- Closes the open end of a folding lock's steel box, and holds the chain's first rivet.
- Datum: the key's axis, along y; x to the right, z up.
- Box: mouth at x = -24.75, facing -x. Outside y ±19, z -16 to 18; wall 2.5 mm; long edges 7.5 mm in radius outside, 5 inside.
- The works in the box begin at x = -12.6.
- Coiled pins, 5 x 12 mm, are driven flush through both side walls at x = -18, z = -4 and 6.
- Rivet: along x at y = 0, z = -31, with a 12.3 mm shoulder. Its 90° head, 15.5 mm across, seats at x = -32.35. Ring and washer bear on the anchor at x = -26.85.
- Load: 10 kN down, at x = -21 on the rivet; also levering and hammering.
- Rain, salt.
- 100,000 a year.

One piece has to be both end cap and lug, so that no joint between them can be broken. That form is costly to mill, so it is investment-cast in 42CrMo4, drilled, hardened and zinc-plated.

The plug reaches 11.9 mm into the box with 0.25 mm of play all round, and a 2 mm flange stops at the rim. The rivet's seats leave 5.5 mm for the lug. It is 24 mm wide, with 1 mm fillets at its root.

The pull acts 8.6 mm beside the lug's middle: 10,000 x 8.6 / (24 x 5.5² / 6) = 710 MPa in bending. The pull itself adds 10,000 / (24 x 5.5) = 76 MPa, which makes about 790 MPa across its width, and about twice that beside the rivet's hole. Hardened steel may still yield there; a pull test must show.

The pin holes are blind, 10.25 mm deep, which leaves 1 mm under each pin. The pins can't be driven on through, and a chamfer leads them in. The rivet's hole is 12.5 mm, countersunk on the outer face.

The part in FreeCAD (millimetres):

```python
"""Anchor. The first rivet turns in its lug. The pins' holes are blind, so that they can't be driven out."""

import FreeCAD as App
import Part
from FreeCAD import Vector

GAP, FIT = 0.1, 0.25  # FIT: the play beside a cast, drawn or moulded face
BARS, BAR_T, LINK = 6, 5.5, 145  # LINK: from pivot to pivot
LAYER, STACK_X = 8.6, 0.5  # pitch of the bars, and middle of their stack
END_R = 14
EDGE_WALL = 2
PIVOT_D = 12.5
SINK = 1.5
BAR_X = [STACK_X + (k - (BARS - 1) / 2) * LAYER for k in range(BARS)]
EYE_R = END_R - EDGE_WALL
STEEL_GAP = LAYER - BAR_T
SINK_D = PIVOT_D + 2 * SINK
HEAD_Z = 190
ARMOUR_T, ARMOUR_R, ARMOUR_Y, ARMOUR_FOOT, ARMOUR_TOP = 2.5, 7.5, 19, -16, 18
PLUG_L, FLANGE_T, LUG_TOP, LUG_ROOT = 14, 2, 10, 1  # the anchor
PIN_D = 5
PIN_L = 12
PIN_SINK_D = 5.6
PIN_SPARE = 1
PIN_AT = [(-18, -4), (-18, 6)]
ANCHOR_Z = END_R + LINK - HEAD_Z
LUG_X = BAR_X[0] - BAR_T / 2 - STEEL_GAP
PLUG_END = LUG_X + PLUG_L
PIN_DEPTH = PIN_L + PIN_SPARE - ARMOUR_T - FIT


def armour_form(inset, end):
    """The drawn box, filled, from the lug to end."""
    box = Part.makeBox(
        end - LUG_X,
        2 * (ARMOUR_Y - inset),
        ARMOUR_TOP - ARMOUR_FOOT - 2 * inset,
        Vector(LUG_X, inset - ARMOUR_Y, ARMOUR_FOOT + inset),
    )
    corners = [e for e in box.Edges if abs(e.tangentAt(e.FirstParameter).x) > 0.9]
    return box.makeFillet(ARMOUR_R - inset, corners)


def anchor_casting():
    """A plug that shuts the armour's mouth and bears on its four walls, a flange that stops on its rim, and a lug as thick as a bar."""
    flange = armour_form(0, LUG_X + FLANGE_T)
    plug = armour_form(ARMOUR_T + FIT, PLUG_END)

    top_z = LUG_TOP - EYE_R
    low_left = Vector(LUG_X, -EYE_R, ANCHOR_Z)
    low_right = Vector(LUG_X, EYE_R, ANCHOR_Z)
    top_right = Vector(LUG_X, EYE_R, top_z)
    top_left = Vector(LUG_X, -EYE_R, top_z)
    outline = Part.Wire([
        Part.Arc(low_left, Vector(LUG_X, 0, ANCHOR_Z - EYE_R), low_right).toShape(),
        Part.LineSegment(low_right, top_right).toShape(),
        Part.Arc(top_right, Vector(LUG_X, 0, LUG_TOP), top_left).toShape(),
        Part.LineSegment(top_left, low_left).toShape(),
    ])
    lug = Part.Face(outline).extrude(Vector(-BAR_T, 0, 0))

    casting = flange.fuse(plug).removeSplitter().fuse(lug).removeSplitter()
    root = App.BoundBox(
        LUG_X - GAP, -EYE_R - GAP, ARMOUR_FOOT - GAP,
        LUG_X + GAP, EYE_R + GAP, LUG_TOP + GAP,
    )
    return casting.makeFillet(
        LUG_ROOT, [e for e in casting.Edges if root.isInside(e.CenterOfMass)]
    )


def csk_hole(diameter, sink_d, depth, at, direction):
    """A hole with a 90 degree countersink at its mouth."""
    hole = Part.makeCylinder(diameter / 2, depth, at, direction)
    sink = Part.makeCone(
        sink_d / 2, diameter / 2, (sink_d - diameter) / 2, at, direction
    )
    return hole.fuse(sink)


anchor = anchor_casting().cut(
    csk_hole(PIVOT_D, SINK_D, BAR_T, Vector(LUG_X - BAR_T, 0, ANCHOR_Z), Vector(1, 0, 0))
)
for x, z in PIN_AT:
    for side in (-1, 1):
        mouth = Vector(x, side * (ARMOUR_Y - ARMOUR_T - FIT), z)
        anchor = anchor.cut(
            csk_hole(PIN_D, PIN_SINK_D, PIN_DEPTH, mouth, Vector(0, -side, 0))
        )

result = anchor
Part.show(result)
```
